A robot's hand, up to 186 mm wide, tilts ±125° between the cheeks of this part, and its nose then swings to 184 behind the tilt axis; 400 a year. Just past 125° the nose meets one of two rubber buffers, 16 across and 8 high, whose M4 studs screw into this part 85 above and below that axis. From the tilt axis, with x ahead, it bolts at x = −368 to a carrier 168 across (eight M10, 73 from the centre) that turns it with up to 2,300 N m. The cheek at −z takes the tilt reducer (138 body, twelve M8 on 154, seated at z = −110), and the one at +z a bearing cartridge (80 bore, four M6 on 94, seated at z = 110). Gear trains run outside both cheeks in grease: cartridges of the same size at x = −260 (−z) and −240 (+z), 25 mm idler pins at x = −150 and −140. Their drive shafts enter along x, with a gear 78 across; one ends in a 35 mm bearing at x = −188. A cover closes each gear train with 17 M6 screws: eleven on 188 about the tilt axis, 30° apart with none at the rear, and six at x = −175, −235 and −305, with y = ±79, ±65 and ±43 in turn.

Weight out here costs every joint behind it, so the fork is aluminium A356, sand-cast with two cores and machined from four sides.

The slot is 190 wide, 2 more than the hand on each side, and ends at x = −190, which leaves 6 behind the swinging nose. The buffers are 8 high but don't cut the tilt short: at 125° the nose's corner is 99 above or below the axis, past their edge at 85 + 8 = 93, and level with that edge its side reaches only x = −180, short of their tops at −182. The cheeks reach from z = 95 to 135. Pockets milled to 110 take the gears and leave a 15 mm floor, so the gear case is part of the cheek and needs only a cover.

The neck is hollow, with a 96 mm mouth that passes over the drive's gear. Long M10 screws run from the slot's floor through solid pillars to the carrier, so that they clamp metal and do not squeeze a hollow box. At peak each passes 2,300 / (8 × 0.073) = 3.9 kN. A round pad on the slot's floor backs the seat of the inner shaft's front bearing.

The part in build123d (millimetres):

```python
"""Wrist fork."""

import math
from bisect import bisect
from functools import cache
from itertools import accumulate
from typing import NamedTuple
from build123d import *

def polar(r, angle, centre=(0, 0)):
    return centre[0] + r * math.cos(math.radians(angle)), centre[1] + r * math.sin(math.radians(angle))


def ring_of(d, count, start=0, centre=(0, 0)):
    return [polar(d / 2, start + 360 * k / count, centre) for k in range(count)]


class Holes(NamedTuple):
    """Like holes along a plane's normal, from start to end. Threaded ones are tapped as far as tap."""
    plane: Plane
    spots: list
    d: float
    start: float
    end: float
    tap: float | None = None
    fine: float = 0
    reamed: bool = False

    @property
    def pitch(self):
        return self.fine or {3: 0.5, 4: 0.7, 5: 0.8, 6: 1, 8: 1.25, 10: 1.5, 12: 1.75, 16: 2}[self.d]


class Reducer(NamedTuple):
    """A cycloidal reducer about z, seated at z = 0, from its back to its output face at rise."""
    ratio: int
    body: float
    bore: float
    back: float
    rise: float
    flange: tuple
    case_spots: list
    carrier: float
    carrier_spots: list
    race: float


ACROSS = Plane.XY
AHEAD = Plane.YZ
draft = math.tan(math.radians(1.5))
grip = 0.012
arm_length = 1500
a4_gear = Reducer(89, 188, 178, -40, 47, (228, 0, 30), ring_of(208, 12, 15), 168, [polar(73, q + a) for q in (0, 180) for a in (-45, -17, 17, 45)], 9)
a5_gear = Reducer(41, 138, 128, -16, 50, (170, -11, 0), ring_of(154, 12, 15), 116, ring_of(88, 10), 10)
housing_front = 1085
fork_rear, crotch, fork_gap, cheek_floor, cheek_face = -372, -190, 95, 110, 135
fork_rows = [(fork_rear - 4, -107, 107, -105, 105, 2, 0), (-335, -105, 105, -139, 139, 2.7, 0), (-290, -102, 102, -154, 154, 3.8, 0), (-220, -100, 100, -160, 160, 6, 0),
             (-120, -102, 102, -160, 160, 8, 0), (-20, -110, 110, -160, 160, 8, 0), (111, -111, 111, -160, 160, 8, 0)]
a4_face = housing_front + a4_gear.rise - arm_length
module = 2.5
pinion_teeth = 32
wheel_teeth = 64
idler_teeth = (56, 48)
idler_x = [-module * (wheel_teeth + n) / 2 for n in idler_teeth]
cross_x = [x - module * (n + pinion_teeth) / 2 for x, n in zip(idler_x, idler_teeth)]
bevel_hub = 52
cartridge_d = 80
cartridge_spots = ring_of(94, 4, 45)
cartridge_floor = 24
cheek_pockets = [[((0, 0), 172), ((idler, 0), module * (n + 2) + 7), ((cross, 0), 112)] for idler, cross, n in zip(idler_x, cross_x, idler_teeth)]
cover_spots = [p for k, p in enumerate(ring_of(188, 12)) if k != 6] + [(x, s * y) for x, y in [(-175, 79), (-235, 65), (-305, 43)] for s in (1, -1)]
fork_bolts = Holes(AHEAD, a4_gear.carrier_spots, 11, a4_face, crotch)
a5_case_taps = Holes(ACROSS, a5_gear.case_spots, 8, -cheek_floor, -fork_gap, -fork_gap)
cover_taps = [Holes(ACROSS, cover_spots, 6, s * cheek_face, s * (cheek_face - 19), s * (cheek_face - 15)) for s in (-1, 1)]
cartridge_seats = [(cross_x[0], -1), (cross_x[1], 1), (0, 1)]
cartridge_taps = [Holes(ACROSS.shift_origin((x, 0)), cartridge_spots, 6, s * cheek_floor, s * (cheek_floor - 16), s * (cheek_floor - 13)) for x, s in cartridge_seats]
idler_bores = [Holes(ACROSS, [(x, 0)], 25, s * cheek_floor, s * fork_gap, reamed=True) for x, s in zip(idler_x, (-1, 1))]
wrist_buffer_taps = Holes(AHEAD, [(85, 0), (-85, 0)], 4, crotch, crotch - 11, crotch - 8)
b6003 = (17, 35, 10)


def turned(outline, plane=ACROSS, mode=Mode.ADD):
    """Revolves corners (r, z), or (r, z, fillet), about the plane's normal."""
    with BuildSketch(Plane(plane.origin, plane.x_dir, -plane.y_dir)) as half:
        Polygon(*[p[:2] for p in outline], align=None)
        for r, z, radius in (p for p in outline if len(p) == 3):
            fillet(half.vertices().sort_by_distance((r, z))[0], radius)
    revolve(half.sketch, Axis(plane.origin, plane.z_dir), mode=mode)


def rod(d, start, end, spots=((0, 0),), plane=ACROSS, mode=Mode.ADD):
    with Locations(*[plane.location * Pos(x, y, (start + end) / 2) for x, y in spots]):
        Cylinder(d / 2, abs(end - start), mode=mode)


def bore(d, start, end, spots=((0, 0),), plane=ACROSS):
    rod(d, start, end, spots, plane, Mode.SUBTRACT)


def drill(*groups):
    cutters = []
    for h in groups:
        mouth, r = h.start + math.copysign(0.5, h.start - h.end), h.d / 2
        side = [(r, h.end)] if h.tap in (None, h.end) else [(r, h.tap), (r - h.pitch / 2, h.tap), (r - h.pitch / 2, h.end)]
        with BuildPart(mode=Mode.PRIVATE) as hole:
            turned([(0, mouth), (r, mouth), *side, (0, h.end)])
        cutters += [h.plane.location * Pos(*at) * hole.part for at in h.spots]
    add(cutters, mode=Mode.SUBTRACT)


def pad(size, radius, levels, plane=ACROSS, mode=Mode.ADD):
    """A rounded rectangle carried through levels (z, inset)."""
    faces = []
    for z, inset in levels:
        with BuildSketch(plane.offset(z)) as rim:
            RectangleRounded(size[0] - 2 * inset, size[1] - 2 * inset, radius - inset)
        faces += rim.sketch.faces()
    loft(faces, ruled=True, mode=mode)


def seat(d, mouth, floor, plane=ACROSS):
    """A pilot bore with its lead-in."""
    lead = math.copysign(0.5, floor - mouth)
    turned([(0, mouth - lead), (d / 2 + 1, mouth - lead), (d / 2, mouth + lead), (d / 2, floor), (0, floor)], plane, Mode.SUBTRACT)


def between(start, end, plane=AHEAD):
    """Faces the part off to the room between two stations."""
    with Locations(plane.offset((start + end) / 2)):
        Box(2000, 2000, end - start, mode=Mode.INTERSECT)


def section(x, y0, y1, z0, z1, above, below, mid, slope):
    """The outline across x: y0 to y1 wide at height mid, z0 to z1 high, with draft from mid. above and below: 2 is an ellipse, 6 nearly square."""
    y, half, edges = (y0 + y1) / 2, (y1 - y0) / 2, []
    for high, power in zip((z1 - mid, z0 - mid), (above, below)):
        lean = min(slope * abs(high), 0.6 * half)
        turns = [k * math.pi / 400 for k in range(401)]
        rise = [abs(math.sin(t)) ** (2 / power) if 0 < k < 400 else 0 for k, t in enumerate(turns)]
        fine = [Vector(x, y + (half - lean * r) * math.copysign(abs(math.cos(t)) ** (2 / power), math.cos(t)), mid + high * r) for t, r in zip(turns, rise)]
        run = [0, *accumulate((b - a).length for a, b in zip(fine, fine[1:]))]
        spots = [(bisect(run, s := run[-1] * k / 18) - 1, s) for k in range(1, 18)]
        points = [fine[0], *(fine[i] + (fine[i + 1] - fine[i]) * ((s - run[i]) / (run[i + 1] - run[i])) for i, s in spots), fine[-1]]
        ways = [Vector(0, -lean, way * high).normalized() * (run[-1] / 18) for way in (1, -1)]
        edges.append(Edge.make_spline(points, ways, parameters=list(range(19)), scale=False))
    return Wire(edges)


def barrel(row, depth):
    """Rows that close an end as a barrel about z."""
    x, y0, y1, z0, z1, n, mid = row
    y, rows = (y0 + y1) / 2, []
    for f in (0.12, 0.2, 0.3, 0.4, 0.5, 0.6, 0.7, 0.8, 0.87, 0.93, 0.97, 0.99, 1):
        fz = 1 - (1 - f) ** 4 * 0.2
        rows.append((x + depth * (1 - math.sqrt(1 - f * f)), y + (y0 - y) * f, y + (y1 - y) * f, mid + (z0 - mid) * fz, mid + (z1 - mid) * fz, n, mid))
    return rows


def even(flat, layers=0):
    """Rows at even steps, or so many layers that thin toward the ends, on curves that pass through the given rows and never overshoot them."""
    steps = [math.hypot(b[0] - a[0], max(abs(v - u) for u, v in zip(a[1:5], b[1:5]))) for a, b in zip(flat, flat[1:])]
    rates = [[(v - u) / h for u, v in zip(a, b)] for a, b, h in zip(flat, flat[1:], steps)]
    slopes = [rates[0], *([2 * p * q / (p + q) if p * q > 0 else 0 for p, q in zip(a, b)] for a, b in zip(rates, rates[1:])), rates[-1]]
    out, count = [], layers or min(max(round(sum(steps) / 15), 20), 40)
    for i in range(count):
        s, k = sum(steps) * math.sin(i * math.pi / 2 / (count - 1)) ** 2 if layers else i * sum(steps) / (count - 1), 0
        while k < len(steps) - 1 and s > steps[k]:
            s, k = s - steps[k], k + 1
        t, h = s / steps[k], steps[k]
        out.append([(1 + 2 * t) * (1 - t) ** 2 * a + t * (1 - t) ** 2 * h * p + t * t * (3 - 2 * t) * b + t * t * (t - 1) * h * q for a, b, p, q in zip(flat[k], flat[k + 1], slopes[k], slopes[k + 1])])
    return out


def body(rows, wall=0, start=0, end=0):
    """A smooth solid along x through rows (x, y0, y1, z0, z1, n, mid), or with wall the room in it. start and end are the depths of barrel ends."""
    if wall:
        near = [(rows[max(k - 1, 0)], rows[min(k + 1, len(rows) - 1)]) for k in range(len(rows))]
        rows = [(r[0], *(r[i] + wall * math.hypot(1, (b[i] - a[i]) / (b[0] - a[0])) * (1 if i % 2 else -1) for i in range(1, 5)), *r[5:]) for r, (a, b) in zip(rows, near)]
    if start:
        rows = barrel((rows[0][0] + wall, *rows[0][1:]), start - wall) + rows[1:]
    if end:
        rows = rows[:-1] + barrel((rows[-1][0] - wall, *rows[-1][1:]), wall - end)[::-1]
    rows = even([(*r[:5], *(r[5] if isinstance(r[5], tuple) else (r[5], r[5])), r[6]) for r in rows])
    near = [(rows[max(k - 1, 0)], rows[min(k + 1, len(rows) - 1)]) for k in range(len(rows))]
    steep = [min(math.hypot(1, max(abs(b[1] - a[1]), abs(b[2] - a[2])) / (b[0] - a[0])), 4) for a, b in near]
    return Solid.make_loft([section(*r, draft * s) for r, s in zip(rows, steep)], ruled=wall > 0)


front_bearing_x, neck_mouth = cross_x[1] + bevel_hub, 96
web_pad_d, web_pad_top = 108, crotch + 9  # carries the shaft bearing's boss over the recess for the bevel gear


@cache
def fork_skin():
    with BuildPart() as skin:
        add(body(fork_rows, end=fork_rows[-1][0]))
    return skin.part


@cache
def fork_slot():
    with BuildPart() as slot:
        with BuildSketch(Plane.XZ):
            with Locations((crotch + 200, 0)):
                RectangleRounded(400, 2 * fork_gap, 16)
        extrude(amount=130, both=True)
        turned([(0, crotch - 5), (web_pad_d / 2 + 5, crotch - 5), (web_pad_d / 2 - 9, web_pad_top, 6), (29.5, web_pad_top, 3), (27, crotch + 24, 6), (0, crotch + 24)], AHEAD, Mode.SUBTRACT)
    return slot.part


@cache
def fork_room():
    with BuildPart() as room:
        pad((166, 176), 62, [(a4_face + 18, 8), (a4_face + 40, 0), (crotch - 22, 0), (crotch - 16, 6)], AHEAD)
        for x, side in cartridge_seats[:2]:
            bore(106, side * 54, side * 100, [(x, 0)])
        bore(26, a4_face, crotch, fork_bolts.spots, AHEAD)  # pillars, so that the screws clamp solid metal
        rod(neck_mouth, fork_rear - 20, a4_face + 30, plane=AHEAD)
        rod(84, crotch - 20, front_bearing_x - 7, plane=AHEAD)
    return room.part


with BuildPart() as fork:
    add(fork_skin())
    between(fork_rear, 120)
    between(-cheek_face, cheek_face, ACROSS)
    add([fork_slot(), fork_room()], mode=Mode.SUBTRACT)
    seat(a4_gear.carrier, fork_rear, a4_face, AHEAD)
    bore(b6003[1] - grip, crotch - 20, front_bearing_x + b6003[2], plane=AHEAD)
    bore(28, front_bearing_x, front_bearing_x + b6003[2] + 1, plane=AHEAD)
    for pockets, side in zip(cheek_pockets, (-1, 1)):
        for at, d in pockets:
            bore(d, side * cheek_floor, side * cheek_face, [at])
    seat(a5_gear.body, -cheek_floor, -fork_gap)
    for x, side in cartridge_seats:
        seat(cartridge_d, side * cheek_floor, side * cartridge_floor, ACROSS.shift_origin((x, 0)))
    drill(fork_bolts, a5_case_taps, *cover_taps, *cartridge_taps, *idler_bores, wrist_buffer_taps)

result = fork.part
```
